Four of these join the rails of a gripper frame, 200 a year. Two corners are mirror images of the other two. Coordinates from the frame's middle; the frame's corner is at (300, 200).

The plate lies on 20 mm rails with M5 nuts: side rail at (160, 190) and (225, 190), inner rail at (160, 90) and (225, 90), end rail at (290, 90) and (290, 131). A camera housing underneath has a 21 mm corner radius and stands 1 mm outside the frame.

A latch passes through at (192.5, 120) in a bush of 10 mm outside diameter and pulls the plate off the rails with 100 N. The latch's housing hangs on two M3 press-in standoffs, 4.2 mm, at (167.5, 155) and (192.5, 155). A bracket below takes M3 screws at (277.4, 177.4) and (242.7, 142.7).

The latch pulls between two rows of screws 100 mm apart, 30 mm from the inner one: 100 x 30 x 70 / 100 = 2.1 N m. Counting only the 65 mm between the screw columns, less the bush's 10 mm hole, 2 mm sheet sees 57 MPa. 5052-H32 bears that well, so the plate needs no fold.

Staying flat has a second use. Turned over, the same blank fits the mirrored corners, so there is one part instead of two. The standoffs are pressed in afterwards, from whichever side is then on top.

The plate measures 150 x 120 mm, enough to reach all three rails and hold them square. Its outer corner has a 20 mm radius to follow the housing below. It is laser-cut, then the bush's seat is reamed and the standoffs' holes are drilled, because both are press fits. Four 2 mm pinholes sit near the outer corner.

The part in CadQuery (millimetres):

```python
"""Corner plate. Drawn where the front left one lies; turned over, it fits the next corner."""

import math
import cadquery as cq

CLEAR = {2: 2.4, 2.5: 2.9, 3: 3.4, 4: 4.5, 5: 5.5, 6: 6.6}  # clearance holes
SHEET = 2
CLINCH_HOLE = 4.2
RAIL = 20
STRAP_Y = 90
FRAME_X = 300
FRAME_Y = 200
INNER_Y = STRAP_Y
OUTER_X, OUTER_Y = FRAME_X - RAIL / 2, FRAME_Y - RAIL / 2
PLATE_L, PLATE_W, PLATE_R = 150, 120, 20
PLATE_SCREWS = [(160, OUTER_Y), (225, OUTER_Y), (160, INNER_Y), (225, INNER_Y), (OUTER_X, INNER_Y), (OUTER_X, 131)]
PLATE_PINHOLES = [(257, 181), (266, 189), (281, 157), (289, 166)]
FIN_SCREWS = (-32, -81)
LATCH_AT = (192.5, 120)
LATCH_SCREWS = [(-25, 35), (0, 35)]
BUSH = (8, 10, 5.5, 15, 1)  # bore, outside, length, flange, its thickness


def polar(r, degrees):
    return r * math.cos(math.radians(degrees)), r * math.sin(math.radians(degrees))


PLATE_STANDOFFS = [(LATCH_AT[0] + x, LATCH_AT[1] + y) for x, y in LATCH_SCREWS]
PLATE_FIN_HOLES = [(FRAME_X + polar(s, 45)[0], FRAME_Y + polar(s, 45)[1]) for s in FIN_SCREWS]

plate = (
    cq.Workplane("XY")
    .box(PLATE_L, PLATE_W, SHEET, centered=False)
    .translate((FRAME_X - PLATE_L, FRAME_Y - PLATE_W, 0))
)
plate = plate.edges("|Z").edges("not >(1,1,0)").fillet(2)
plate = plate.edges("|Z").edges(">(1,1,0)").fillet(PLATE_R)
for points, d in ((PLATE_SCREWS, CLEAR[5]), (PLATE_FIN_HOLES, CLEAR[3]), (PLATE_STANDOFFS, CLINCH_HOLE), (PLATE_PINHOLES, 2), ([LATCH_AT], BUSH[1])):
    plate = plate.cut(cq.Workplane("XY").pushPoints(points).circle(d / 2).extrude(SHEET))

result = plate
```
